Water for a kitchen spray hose rises from a faucet and must turn 90 degrees to leave sideways, at 12 L/min, up to 8.6 bar and 82 °C. Both neighbours have M15x1 holes 8 mm deep that the part is tightened into: from the floor of the lower one, the floor of the other is 81.5 mm up and 67 mm out, facing back along the horizontal. The hose can be tugged with 100 N in any direction at a point level with the upper hole and 122 mm out from the lower hole's axis, and the part is in plain sight; 3,000 a year.

One bent tube does this with no joint between the two threads, so I use drawn brass tube, 15 mm outside with a 2 mm wall. The wall is there for the thread. An M15x1 root is about 13.8 mm, which still leaves 1.4 mm over the 11 mm bore.

The worst section is that root at the mouth of the lower hole. The tug acts 142 mm away, so 14.2 N·m on a modulus of 152 mm³ gives 94 MPa, acceptable in drawn tube that isn't softened by brazing. That is a reason to thread both ends. At 12 L/min the bore runs at 2.1 m/s.

The bend radius is 30 mm, two diameters, for a mandrel bender. It leaves 51.5 mm straight below and 37 mm beyond, ample for the 8 mm threads and the bender's grip. Nickel and chrome finish it.

CAD program (CadQuery, mm):

```python
"""Elbow."""

import cadquery as cq

OUTLET_TOP = 37
RISER_L = 62
PIPE_IN = 10
ADDON_Z = (-22, 20)
VALVE_Z = OUTLET_TOP + RISER_L - 2 * PIPE_IN - ADDON_Z[0]
COUPLING_H = 19
UNION_GAP = 0.5
COUPLING_Z = VALVE_Z + ADDON_Z[1] + RISER_L - 2 * PIPE_IN
TUBE_D, TUBE_WALL, TUBE_IN, TUBE_R = 15, 2, 8, 30  # outside diameter, wall, depth in each hole, bend radius
ELBOW_Z, ELBOW_REACH, COLLAR_H = 280, 59, 24
ELBOW_START = COUPLING_Z + COUPLING_H + UNION_GAP + COLLAR_H - TUBE_IN

rise = ELBOW_Z - ELBOW_START

path = (
    cq.Workplane("XZ")
    .moveTo(0, 0)
    .lineTo(0, rise - TUBE_R)
    .tangentArcPoint((TUBE_R, rise), relative=False)
    .lineTo(ELBOW_REACH + TUBE_IN, rise)
)

result = (
    cq.Workplane("XY")
    .circle(TUBE_D / 2)
    .circle(TUBE_D / 2 - TUBE_WALL)
    .sweep(path)
)
```
